A gripper's guide is open at the top in the middle, and chips fall in. We want a cover for it, 1,500 a year, that survives knocks and wet cleaning.

Datum: the floor of its seat, z = 0, on the gripper's axis, jaws along y. The seat is 32.6 mm in x and 31.1 mm in y, with corners of R4.3, and 0.5 mm deep. It has four M2.5 threads at (±12, ±11.5), their mouths countersunk to 3.5 mm. The screws are countersunk, with heads 5.6 mm across. Moving parts pass 0.3 mm below z = 0, so nothing may hang down between the threads. The jaws' tops are at z 1.7 and come in to y ±16; fingers on them may reach over the cover, which must stay lower. There is no load but handling.

This is a flat plate that gets scraped and washed, so it is laser cut from 1.5 mm stainless 304, countersunk in a jig and tumbled to take off the burr. It needs no coating.

At 1.5 mm it stays 0.2 mm below the jaws' tops, so a finger passes over it. The outline, 32 x 30.5 mm with R4 corners, leaves 0.3 mm all round in the seat and ends short of the jaws at y 16.

The sheet is thinner than a sunk M2.5 head is deep. The holes are therefore opened to 4 mm, and the countersink, 6 mm across at the top, leaves a cone 1 mm deep for the head to bear on. The head's tip reaches through into the countersunk mouth of the thread. It clamps the cover without touching the body and stays 0.2 mm below the surface.

The model, in CadQuery:

```python
"""Top cover."""

import cadquery as cq

COVER_WIDTH, COVER_LENGTH, COVER_RADIUS = 32, 30.5, 4
COVER_THICKNESS = 1.5
COVER_SCREW_X, COVER_SCREW_Y = 12, 11.5
COVER_THREAD = 2.5
COVER_SCREW_HOLE = 4
SCREW_HEAD = {2.5: 5.6, 4: 8.96, 5: 11.2}  # ISO 10642
SCREW_SUNK = {2.5: 0.2, 4: 0.1, 5: 0.1}
CORNERS = ((1, 1), (-1, 1), (-1, -1), (1, -1))
COVER_SCREWS = [(i * COVER_SCREW_X, j * COVER_SCREW_Y) for i, j in CORNERS]


def countersink_d(thread):
    return SCREW_HEAD[thread] + 2 * SCREW_SUNK[thread]


cover = (
    cq.Workplane("XY")
    .rect(COVER_WIDTH, COVER_LENGTH)
    .extrude(COVER_THICKNESS)
    .edges("|Z")
    .fillet(COVER_RADIUS)
    .faces(">Z")
    .workplane(origin=(0, 0, COVER_THICKNESS))
    .pushPoints(COVER_SCREWS)
    .cskHole(COVER_SCREW_HOLE, countersink_d(COVER_THREAD), 90)
)

result = cover
```
